- Two sleeves guide a steel carrier up and down two fixed posts in a heated lid.
- Datum: the underside of the carrier's arm, on the post's axis.
- Arm: 2 mm thick, with an 11 mm wide notch round the post and an M3 thread 9 mm to the left and right of it.
- Post: 6 mm ground stainless steel. With the carrier raised it ends 24 mm above the datum. Travel is 19.5 mm, without lubrication.
- The posts stand on separate welded brackets, 120 mm apart front to back; that spacing varies with welding and heat.
- A return spring round the post, 7.2 mm inside and 8.4 mm outside, pushes up from below with 4 to 8 N.
- Cams press on the carrier up to 18.3 mm to the right of centre. It must not jam.
- Worst tilting moment: 2.5 N m on the pair.
- 3,000 a year.

A carrier pushed off centre jams when its guides are short for the offset. With sleeves 26 mm long that takes a friction of 26 / (2 x 18.3) = 0.71. Acetal on ground stainless steel stays far below that without grease, so I mould the sleeves in acetal.

At worst each end of a sleeve presses on its post with 2,500 / (2 x 26) = 48 N.

The bore is oval: 6.3 mm from left to right, where the cams tilt the carrier, and 7 mm from front to back. The half millimetre each way there takes up the varying spacing of the posts, so they need no aligning. The bore widens by half a degree towards the flange to release the core pin.

The flange, 24 x 11 x 2.5 mm, is screwed under the arm, and the return spring pushes it against the steel. The tube, 10 mm across at its tip, rises through the notch and ends half a millimetre below the post's tip when raised.

CAD program (FreeCAD, mm):

```python
"""Guide sleeve. Longer than the cams ever press off centre, so the carrier cannot cock.

z = 0 is the flange's underside, 2.5 mm below the underside of the carrier's arm; z points up, along the post's axis.
"""

import FreeCAD as App
import Part
from FreeCAD import Vector
from math import radians, tan

POST_ROD = 6
SLEEVE_D, SLEEVE_L, SLEEVE_FLANGE, SLEEVE_SCREW = 10, 26, 2.5, 9
SLEEVE_BORE = (POST_ROD + 0.3, POST_ROD + 1)  # at its narrow end; long toward the other bracket, so the posts need no aligning


def lean(height, angle):
    return abs(height) * tan(radians(angle))


def boss(d, root, end, draft=0.5):
    """A drafted round boss or hole along z, d across at its free end."""
    return Part.makeCone(d / 2 + lean(end - root, draft), d / 2, end - root, Vector(0, 0, root))


# Flange
r = (SLEEVE_D + 1) / 2
x = SLEEVE_SCREW + 3 - r
outline = Part.Wire([
    Part.LineSegment(Vector(-x, -r, 0), Vector(x, -r, 0)).toShape(),
    Part.Arc(Vector(x, -r, 0), Vector(x + r, 0, 0), Vector(x, r, 0)).toShape(),
    Part.LineSegment(Vector(x, r, 0), Vector(-x, r, 0)).toShape(),
    Part.Arc(Vector(-x, r, 0), Vector(-x - r, 0, 0), Vector(-x, -r, 0)).toShape(),
])
sleeve = Part.Face(outline).extrude(Vector(0, 0, SLEEVE_FLANGE))
for sx in (-SLEEVE_SCREW, SLEEVE_SCREW):
    sleeve = sleeve.cut(Part.makeCylinder(1.6, SLEEVE_FLANGE, Vector(sx, 0, 0)))

sleeve = sleeve.fuse(boss(SLEEVE_D, SLEEVE_FLANGE, SLEEVE_L, 0.7)).removeSplitter()

# Drafted slot bore: a half cone at each end and a wedge between them
top = SLEEVE_BORE[0] / 2
bottom = top + lean(SLEEVE_L, 0.5)
y = (SLEEVE_BORE[1] - SLEEVE_BORE[0]) / 2
half_cone = Part.makeCone(bottom, top, SLEEVE_L, Vector(0, y, 0), Vector(0, 0, 1), 180)
other_half = half_cone.rotated(Vector(0, 0, 0), Vector(0, 0, 1), 180)
wedge = Part.Face(Part.makePolygon([
    Vector(-bottom, -y, 0),
    Vector(bottom, -y, 0),
    Vector(top, -y, SLEEVE_L),
    Vector(-top, -y, SLEEVE_L),
    Vector(-bottom, -y, 0),
])).extrude(Vector(0, 2 * y, 0))
bore = wedge.multiFuse([half_cone, other_half]).removeSplitter()

result = sleeve.cut(bore).removeSplitter()
Part.show(result)
```
